- The lower pivot of an air cylinder that balances a lifting arm. The cylinder pulls, so the eye is in tension.
- Datum: the pivot's axis.
- Above: the cylinder's steel bottom plate, 194 mm square, its underside 70 mm up. Four tie rods pass through it on a 160 mm square.
- Pivot: 35 mm pin in a sealed needle bearing, 47 mm outside and 17 mm wide, pressed into the eye.
- Lugs on both sides, 21.9 mm apart.
- Below: a fixed plate, 64 mm under the axis.
- Pull: 11 kN in use, 19.5 kN if full line pressure gets through. The cylinder swings by about 3 degrees.
- 300 a year.

The lugs leave 21.9 mm and the bearing is 17 mm wide, so 19 mm plate fits both, with 1.4 mm free on each side. It is structural steel S355, laser-cut.

Round the bearing the eye has a radius of 45 mm, which clears the plate below by 19 mm. Its flanks spread from below the axis, so level with the axis 55 x 19 mm of steel remain beside the bore: 19,500 / 1,045 = 19 MPa at the worst pull.

Upward it widens to 176 mm, where it is welded to the bottom plate. That foot reaches past the tie rods, which stand 80 mm from the middle, so the plate hardly bends in that direction.

Welding would distort a finished seat. The bore is therefore finished afterwards, to 46.96 mm for the press fit, with a lead-in for the bearing.

The model, in build123d:

```python
"""Cylinder eye, drawn lying flat: z runs along the pivot's axis from one face of the plate, and the cylinder lies toward +y."""

import math
from build123d import *

T19 = 19.05
LEAD_IN = 0.8  # chamfer at the mouth of a bored pin hole
CYLINDER_BEARING = (35, 47, 17)
CYLINDER_SEAT = CYLINDER_BEARING[1] - 0.04  # P7
CYLINDER_FOOT = 70
UP, DOWN, FRONT, REAR, NEAR, FAR = (Vector(v) for v in ((0, 0, 1), (0, 0, -1), (-1, 0, 0), (1, 0, 0), (0, -1, 0), (0, 1, 0)))


def polar(r, angle, z=0):
    return Vector(r * math.cos(math.radians(angle)), r * math.sin(math.radians(angle)), z)


def slope(a, b):
    """Angle from a to b in a side view."""
    d = Vector(b) - Vector(a)
    return math.degrees(math.atan2(d.Y, d.X))


def span(a, b):
    return (Vector(b) - Vector(a)).length


def around(*rounds):
    """A sketch drawn anticlockwise round circles (x, y, r): r = 0 is a sharp corner, r < 0 a hollow."""
    rounds = [(Vector(x, y), r) for x, y, r in rounds]
    normals = [slope(a, b) - math.degrees(math.acos((ra - rb) / span(a, b))) for (a, ra), (b, rb) in zip(rounds, rounds[1:] + rounds[:1])]
    with BuildSketch() as sketch:
        with BuildLine():
            for k, (centre, r) in enumerate(rounds):
                last, (following, rf) = normals[k - 1], rounds[(k + 1) % len(rounds)]
                turn = (normals[k] - last) % 360 if r > 0 else -((last - normals[k]) % 360)
                if r:
                    ThreePointArc(*[centre + polar(r, last + turn * f) for f in (0, 0.5, 1)])
                Line(centre + polar(r, normals[k]), following + polar(rf, normals[k]))
        make_face()
    return sketch.sketch


def half_section(*corners):
    """Half of a turned piece through corners (diameter, z); (diameter, z, c) chamfers that corner."""
    points, path = [Vector(c[0] / 2, c[1]) for c in corners], []
    for k, corner in enumerate(corners):
        beside = (points[k - 1], points[(k + 1) % len(points)])
        path += [points[k] + (p - points[k]).normalized() * corner[2] for p in beside] if len(corner) > 2 else [points[k]]
    with BuildSketch(Plane.XZ) as sketch:
        Polygon(*path, align=None)
    return sketch.sketch


def at(point, way=UP, x_dir=None):
    """A place whose z axis points that way."""
    return Plane(Vector(point), x_dir or (REAR if abs(way.X) < 0.9 else FAR).cross(way).cross(-way), way).location


def pin_hole(spots, d, depth, way=DOWN):
    """Bored through, with a lead-in at the mouth."""
    with Locations(*[at(spot, -way) for spot in spots]):
        add(Solid.revolve(half_section((0, 0), (d + 2 * LEAD_IN, 0), (d, -LEAD_IN), (d, -depth), (0, -depth)).face(), 360, Axis.Z), mode=Mode.SUBTRACT)


with BuildPart() as part:
    extrude(around((0, 0, 45), (88, CYLINDER_FOOT, 0), (-88, CYLINDER_FOOT, 0)), T19, UP)
    pin_hole([(0, 0, T19)], CYLINDER_SEAT, T19)

result = part.part
```
